- Filling funnel that stays on a spraying drone's tank, also in flight. Crews pour pesticide mix into it from jugs.
- Datum: top face of a polypropylene screw collar, Z up along the neck, which leans 22° outward. The collar's top is 3 mm thick with a 62.2 mm hole; the funnel is joined to it for good.
- A strainer basket hangs in the throat: body 56 mm across at most, flange 66 mm.
- A square lid snaps under a lip at the rim: 148 mm across its flats, 23 mm corner radius, 2 mm thick.
- No more than 200 mm tall.
- Knocks from jugs, 0.05 bar inside, pesticide, sun.
- 300 a year.

Joining it to a polypropylene collar for good means welding, so the funnel is polypropylene too. It must be a UV-stabilised impact grade: plain polypropylene turns brittle in the sun, and a knock from a jug would then crack it. It is a thin open shell that draws straight off a core, which keeps the injection mould simple enough for 300 a year.

The mouth is square, 138 mm across plus a 5 mm lip all round, to suit the lid. The foot is 72 mm across and nearly round. Between them the lower 62 mm flare at about 24°. With the neck leaning 22°, the low side still falls at 44° to the horizontal, so mix runs down to the throat.

Above that the sides are nearly upright, up to 170 mm, with 2.6° of draft. The wall is 1.4 mm there, and the 2 mm lip also stiffens the rim. In the flare the wall thins upward from about 1.9 mm to 1.3 mm, and to 1.1 mm in the corners, because the inside starts 1.4 mm higher than the outside, which thickens the foot, and the 1.4 mm at the top of the flare is measured level and not square to the slope.

A spout 62 mm across and 3 mm long fills the collar's hole for the weld. Its bore of about 59 mm passes the basket, whose flange rests on the floor round it.

The model, in build123d:

```python
"""Funnel."""

from build123d import *

CAP_T = 3
FUNNEL = [(0, 72, 34), (62, 128, 20), (170, 138, 18)]  # height, side, corner radius
FUNNEL_WALL = 1.4
SPOUT_D = 62
FUNNEL_LIP = 5
LIP_T = 2
HIGH = (Align.CENTER, Align.CENTER, Align.MAX)
FUNNEL_TOP, FUNNEL_SIDE, FUNNEL_R = FUNNEL[-1]


def square(side, radius, z=0.0):
    with BuildSketch(Plane.XY.offset(z)) as sketch:
        RectangleRounded(side, side, radius)
    return sketch.sketch


def funnel_body(wall):
    with BuildPart() as body:
        loft([square(side - 2 * wall, r - wall, z + (wall if z == 0 else 0)) for z, side, r in FUNNEL], ruled=True)
    return body.part


with BuildPart() as funnel:
    add(funnel_body(0))
    extrude(square(FUNNEL_SIDE + 2 * FUNNEL_LIP, FUNNEL_R + FUNNEL_LIP, FUNNEL_TOP), -LIP_T)
    fillet(funnel.faces().filter_by(Plane.XY).sort_by(Axis.Z)[1].inner_wires().edges(), 0.6)
    Cone(SPOUT_D / 2 - 0.1, SPOUT_D / 2, CAP_T, align=HIGH)
    add(funnel_body(FUNNEL_WALL), mode=Mode.SUBTRACT)
    Cone(SPOUT_D / 2 - FUNNEL_WALL - 0.2, SPOUT_D / 2 - FUNNEL_WALL, 2 * CAP_T, mode=Mode.SUBTRACT)

result = funnel.part
```
